This shaft end closes one end of a conveyor roller and brings in its drive: 19 N m, 39 N m at peak, with up to 1 kN of belt pull across it. From the end face of the roller's tube (80 mm outside, bored to 74.6 mm), a 6004 bearing of 20 mm bore sits between 11 and 23 mm, its inner ring 27 mm across, and a gearbox's hollow shaft, 18 mm with a 6 mm keyway, runs from 26 to 97 mm. The roller must run true after joining, in wet air; make 40 a year.

The diameters step down from flange to gearbox, but the spigot lies behind the 78 mm flange, so the stub is turned in two chuckings; grinding after welding makes good the error between them. S235 welds readily to the tube.

A 74.54 mm spigot, 25 mm long, centres it in the bore, and a 3 mm flange stops on the tube's face, where it is welded. The 26 mm neck ends at 11 mm and touches only the bearing's inner ring. The journal is turned to 20.51 mm and ground to 20.01 mm for a tight fit. The shaft, turned to 18.5 mm and ground to 18 mm, reaches 92 mm, 66 mm into the gearbox.

At peak the 14.5 mm core left by the keyway sees 16 × 39,000 / (π × 14.5³) = 65 MPa. The 6 × 40 mm keyway, milled 3.75 mm deep to leave 3.5 mm after grinding, lies midway along the hollow shaft. Its sides, 3 mm high and 34 mm long between the round ends, press the key with 39,000 / (9 × 3 × 34) = 42 MPa.

Welding pulls the stub off line, and the centre hole in its end with it. So the welded roller is set true by its tube, the hole is recut, and journal and shaft are ground on it. A 60° centre finds no seat in a plain 90° cone, so the hole is made with a 3.15 mm centre drill: a 60° cone, 6.7 mm wide, with a pilot. After welding a drill would follow the old hole, so the cone is bored true, to 7.3 mm.

Turned to finished size, journal and shaft would leave no metal for grinding. The extra 0.5 mm on each lets them clean up where welding has pulled them up to 0.25 mm off line. The shaft is ground to 18 h6 (17.989 to 18 mm) right up to its root, since even 18.01 mm there would be too tight for the hollow shaft.

Zinc plating protects the roller in wet air. It comes after welding and before grinding, since 0.008 mm of zinc would bring the finished journal to 20.026 mm. The ground steel stays bare, and is greased when bearing and gearbox go on.

The part in CadQuery (millimetres):

```python
"""Drive stub, as turned and milled: journal and shaft are ground after welding."""

import cadquery as cq

ROLLER_D = 80
ROLLER_L = 624
BED_X = 323
STUB_FLANGE, STUB_SPIGOT, STUB_NECK = 3, 25, 26
CENTRE_HOLE, CENTRE_PILOT, CENTRE_DEEP = 6.7, 3.15, 7  # 60° cone and pilot of a 3.15 mm centre drill
STUB_SEAT = 74.6
STUB_PLAY = 0.06
GRINDING = 0.25  # left on the radius of journal and shaft
ROLLER_BEARING = (20, 27, 42, 12)  # 6004: bore, inner ring, outside, width
DRIVE_D, DRIVE_L, KEY, KEY_L, KEY_DEEP = 18, 66, 6, 40, 3.5  # DIN 6885 key
NOSE_T = 15
WORM_W = 71
RIGHT = (1, 0, 0)
UP = (0, 0, 1)


def turned(profile):
    """A round piece from its half section, (radius, z) by (radius, z)."""
    return cq.Workplane("XZ").polyline(profile).close().revolve(360, (0, 0, 0), (0, 1, 0))


def stub_profile(driven, stock=0):
    """From the spigot in the roller's tube to the shaft's end; the tube ends at z = 0. stock is what turning leaves on the radius of journal and shaft for grinding; at 0 they have their finished size."""
    spigot, shoulder, journal = (STUB_SEAT - STUB_PLAY) / 2, BED_X - ROLLER_L / 2, (ROLLER_BEARING[0] + 0.01) / 2 + stock  # k5
    end = shoulder + NOSE_T
    points = [(0, -STUB_SPIGOT), (spigot - 1, -STUB_SPIGOT), (spigot, 1 - STUB_SPIGOT), (spigot, 0), (ROLLER_D / 2 - 1, 0), (ROLLER_D / 2 - 1, STUB_FLANGE),
              (STUB_NECK / 2, STUB_FLANGE), (STUB_NECK / 2, shoulder), (journal, shoulder), (journal, end - 1), (DRIVE_D / 2 + stock, end)]
    tip = end + DRIVE_L
    return points + ([(DRIVE_D / 2 + stock, tip - 1), (DRIVE_D / 2 + stock - 1, tip), (0, tip)] if driven else [(0, end)])


KEY_Z = BED_X - ROLLER_L / 2 + NOSE_T + WORM_W / 2


def centred_stub(driven):
    profile = stub_profile(driven, GRINDING)
    end = profile[-1][1]
    cone = (CENTRE_HOLE - CENTRE_PILOT) / 2 * 3 ** 0.5  # depth of the 60° cone
    return turned(profile[:-1] + [(CENTRE_HOLE / 2, end), (CENTRE_PILOT / 2, end - cone), (CENTRE_PILOT / 2, end - CENTRE_DEEP), (0, end - CENTRE_DEEP)])


keyway = (
    cq.Workplane(cq.Plane((DRIVE_D / 2 - KEY_DEEP, 0, KEY_Z), xDir=UP, normal=RIGHT))  # KEY_DEEP is left after grinding
    .slot2D(KEY_L, KEY)
    .extrude(KEY)
)
stub = centred_stub(True).cut(keyway)

result = stub
```
